This cover closes the front of the opening in a mower's body, ahead of a hinged hatch, and holds the body's front lock. Datum: x behind the drive axle, z above the lawn, mm.

- Opening, mirrored: (-105,0) (-102,37) (-85,60) (-74,73) (-58,77), z 219 to 225.
- Body bosses facing down at z 204: (-92,±70) (-22,±89), for 3.9 screws.
- A post's head below (-88,0), top z 212, has two lugs 2.6 wide and 2.6 high, reaching y ±5.8.
- A quarter-turn fastener joins cover and post: head 17 x 3.5, shank 4.6, bar 9.4 x 4.8, inserted along x. It needs 3 of cover under its head. Coin-operated; show its two positions.
- The hatch starts at x -58. Its two ears have their outer sides at y ±74.7. Their 6 mm pins, axis (-38, z 219), out to y ±83, lie in body slots open below; keep them in.
- 70 N at the post when lifted. Sun, rain; 20,000 a year.

It is a visible outdoor part with many heights, so it is injection moulded in ASA. A hood with 2.5 mm walls fills the opening with a gap of about 2 mm and ends about 2.7 mm ahead of the hatch.

The lock's well is 18.4 mm wide, with a floor 3 mm thick that rests on the post's head at z 212. Its keyhole passes the fastener's bar lengthwise and the post's lugs crosswise. A lead-in from below finds the lugs when the body is lowered. A scoop round the well gives fingers room, and two grooves mark the ends of the turn.

A flange 3 mm thick lies against the body's bosses and spreads the lifting load to four screws. Its two arms run back past the hatch's ears, each stiffened by a rib 6 mm deep. From each arm a finger rises to just under the hatch's pin and shuts its slot, so the same screws also secure the hinge.

CAD program (CadQuery, mm):

```python
"""Hinge cover."""

import math
import cadquery as cq

PIVOT_X, PIVOT_Z, PIVOT_D, PIVOT_END = -38, 219, 6, 83
EAR_Y = 74.7
COVER_EDGE = [(-103, 31), (-75, 71), (-50, 76)]
COVER_TOP = [(-97, 27), (-71, 54), (-50, 57)]
COVER_EDGE_Z, COVER_TOP_Z = (219, 227), (225, 235)  # at the front and at the back
COVER_END, COVER_FLANGE_Z = -60.5, 204
COVER_FLARE = 2.5  # its side walls spread toward their ends, where the mould's halves shut on each other
COVER_SCREWS, COVER_RIB = [(-92, 70), (-22, 89)], (-86, -28, 79, 6)  # the rib under each arm: from, to, y, depth
SCOOP_Z, SCOOP_R, SCOOP_MOUTH = 220, 13, 23
WALL, THIN = 3, 2.5
DRAFT = 1
PIN_DRAFT = 0.6
CORNER, THIN_CORNER, ROOT = 1.5, 1.2, 0.8  # inside radii: between walls, between thin walls, and at the roots of ribs and bosses
BIG = 3.9
CLEAR = 0.4
FRONT_POST = (-88, 0, 172)
POST_H = 40
LOCK_SHANK = 4.6
LOCK_BAR = 9.4
LOCK_WELL = 18.4
LOCK_TICKS = (90, 180)
LOCK_MARK_W = 1.2
LOCK_MARK_DEEP = 0.5
HEAD_LUG = (2.6, 5.8, 2.6)
KEYHOLE_LEAD = 0.8


def lean(height, angle=DRAFT):
    return abs(height) * math.tan(math.radians(angle))


def mirrored(points):
    """Points of the right side, and their twins on the left."""
    return [(x, -y) for x, y in points] + list(points)


def around(points):
    """A closed outline from the points of its right side."""
    return list(points) + [(x, -y) for x, y in points[::-1] if y]


def keyhole(seat):
    """The way through the floor of a well: lengthwise for the fastener's bar, and across for the lugs of the post's head, with a lead-in from below."""
    (lug_w, reach, _), bar, shank = HEAD_LUG, LOCK_BAR / 2 + 0.3, LOCK_SHANK / 2 + 0.2
    rings = []
    for grow, z in ((2 * KEYHOLE_LEAD, seat - KEYHOLE_LEAD), (0, seat + KEYHOLE_LEAD), (0, seat + WALL + 1)):
        b, s, w, r = bar + grow, shank + grow, lug_w / 2 + grow, reach + grow
        corners = around([(-b, s), (-w, s), (-w, r), (w, r), (w, s), (b, s)])
        rings.append(cq.Wire.makePolygon([cq.Vector(px, py, z) for px, py in corners], close=True))
    return cq.Workplane(obj=cq.Solid.makeLoft(rings, True))


def cover_ring(points, heights, inset=0):
    (front, _), *_, (back, _) = points
    corners = [(x + inset * (x < back), y - inset * (1.4 if k == 1 else 0.5 if k == 0 else 1)) for k, (x, y) in enumerate(points)]
    return cq.Wire.makePolygon(
        [cq.Vector(x, y, heights[0] + (heights[1] - heights[0]) * (x - front) / (back - front)) for x, y in around(corners)],
        close=True,
    )


def scoop(grow):
    r, mouth = SCOOP_R + grow, SCOOP_MOUTH + grow
    floor = (
        cq.Workplane("XY")
        .moveTo(3, r - 0.4)
        .threePointArc((r, 0), (3, 0.4 - r))
        .lineTo(-25, -mouth)
        .lineTo(-25, mouth)
        .close()
        .val()
    )
    rings = [
        floor.translate(cq.Vector(0, 0, SCOOP_Z - grow * 1.5)),
        floor.scale(1.55).translate(cq.Vector(0, 0, SCOOP_Z + 14)),
    ]
    return cq.Workplane(obj=cq.Solid.makeLoft(rings, True)).translate((FRONT_POST[0], 0, 0))


def lower(heights, by):
    return [z - by for z in heights]


x, _, base = FRONT_POST
seat, bottom = base + POST_H, COVER_FLANGE_Z - WALL
foot = [*COVER_EDGE[:-1], (COVER_EDGE[-1][0], COVER_EDGE[-1][1] + COVER_FLARE)]

# the hood, cut off at its back
cover = cq.Workplane(
    obj=cq.Solid.makeLoft(
        [cover_ring(foot, (bottom, bottom), -0.3), cover_ring(COVER_EDGE, COVER_EDGE_Z), cover_ring(COVER_TOP, COVER_TOP_Z)], True
    )
).cut(cq.Workplane("XY", origin=(COVER_END + 1, 0, bottom)).box(100, 300, 200, centered=(False, True, True)))

# the flange, and the round corner where the hood stands on it
(x0, y0), (x1, y1) = COVER_SCREWS
flange = (
    cq.Workplane("XY", origin=(0, 0, bottom))
    .polyline(around([(-110, 36), (x0 - 7, y0 + 4), (-70, y1 + 6), (x1 + 6, y1 + 6)]))
    .close()
    .extrude(WALL)
    .edges("|Z")
    .fillet(4)
)
cover = cover.union(flange)
cover = (
    cover.edges("not %CIRCLE")
    .filter(
        lambda e: abs(e.Center().z - COVER_FLANGE_Z) < 0.01
        and -104 < e.Center().x < COVER_END + 1.5
        and abs(e.Center().y) < 80
    )
    .fillet(CORNER)
)

# the room inside, around the scoop and the well of the lock
room = cq.Workplane(
    obj=cq.Solid.makeLoft(
        [
            cover_ring(foot, (bottom - 1, bottom - 1), THIN - 0.3),
            cover_ring(COVER_EDGE, lower(COVER_EDGE_Z, 1.5), THIN),
            cover_ring(COVER_TOP, lower(COVER_TOP_Z, THIN), 0.8),
        ],
        True,
    )
).cut(scoop(THIN / 1.5))


def room_corner(edge):
    """Leaves out the open end, the foot of the scoop's wall and the flat back."""
    c = edge.Center()
    at_base = abs(c.z - (bottom - 1)) < 0.1
    at_scoop = abs(c.z - (SCOOP_Z - THIN)) < 0.01 and c.x > -100
    in_back = abs(c.x - COVER_EDGE[-1][0]) < 0.01 and abs(c.z - (COVER_EDGE_Z[1] - 1.5)) < 0.01 and abs(c.y) < 1
    return not (at_base or at_scoop or in_back)


room = room.edges().filter(room_corner).fillet(THIN_CORNER)

r, root = LOCK_WELL / 2 + THIN, SCOOP_Z - THIN + 0.1
setback = THIN_CORNER * math.tan(math.radians(90 - DRAFT) / 2)  # from the corner to the ends of its arc
arc_z = root - setback * math.cos(math.radians(DRAFT))
well = (
    cq.Workplane("XZ")
    .moveTo(0, seat)
    .lineTo(r, seat)
    .lineTo(r + lean(arc_z - seat), arc_z)
    .tangentArcPoint((r + lean(root - seat) + setback, root), relative=False)
    .lineTo(r + 1.4, root)
    .lineTo(0, SCOOP_Z - 1)
    .close()
    .revolve(360, (0, 0, 0), (0, 1, 0))
    .translate((x, 0, 0))
)
cover = cover.cut(room.cut(well))

# the open back
back = COVER_END - 0.5
cover = cover.cut(
    cq.Workplane("XY", origin=(back / 2, 0, bottom - 1))
    .rect(-back, 2 * (EAR_Y + 1.7))
    .extrude(240 - (bottom - 1), taper=PIN_DRAFT)
)

# the scoop, with the lock's well, keyhole and marks
cover = cover.cut(scoop(0))
well_h = SCOOP_Z + 1 - (seat + WALL)
cover = cover.cut(
    cq.Workplane(obj=cq.Solid.makeCone(LOCK_WELL / 2, LOCK_WELL / 2 + lean(well_h), well_h, cq.Vector(x, 0, seat + WALL)))
)
cover = cover.cut(keyhole(seat).translate((x, 0, 0)))
r0, r1 = LOCK_WELL / 2 + 1.2, SCOOP_R - 0.6
for angle in LOCK_TICKS:
    tick = (
        cq.Workplane("XY", origin=(0, 0, SCOOP_Z - LOCK_MARK_DEEP))
        .moveTo((r0 + r1) / 2, 0)
        .rect(r1 - r0, LOCK_MARK_W)
        .extrude(LOCK_MARK_DEEP)
        .rotate((0, 0, 0), (0, 0, 1), angle)
        .translate((x, 0, 0))
    )
    cover = cover.cut(tick)

# the ribs under the arms
start, end, y, deep = COVER_RIB
ribs = (
    cq.Workplane(cq.Plane(origin=(0, 0, bottom), xDir=(1, 0, 0), normal=(0, 0, -1)))
    .pushPoints(mirrored([((start + end) / 2, y)]))
    .rect(end - start, 2.4)
    .extrude(deep, taper=DRAFT)
)
cover = cover.union(ribs)
cover = (
    cover.edges()
    .filter(lambda e: abs(e.Center().z - bottom) < 0.01 and abs(abs(e.Center().y) - y) < 1.5)
    .fillet(ROOT)
)

# fingers that shut the slots of the hatch's pins
fingers = (
    cq.Workplane("XY", origin=(0, 0, COVER_FLANGE_Z - 1))
    .pushPoints(mirrored([(PIVOT_X, PIVOT_END - 3.6)]))
    .rect(PIVOT_D - 0.4, 3.4)
    .extrude(PIVOT_Z - PIVOT_D / 2 - 0.1 - (COVER_FLANGE_Z - 1), taper=DRAFT)
)
cover = cover.union(fingers)

screws = (
    cq.Workplane("XY", origin=(0, 0, bottom - 1))
    .pushPoints(mirrored(COVER_SCREWS))
    .circle((BIG + CLEAR) / 2)
    .extrude(WALL + 2)
)
cover = cover.cut(screws)

result = cover
```
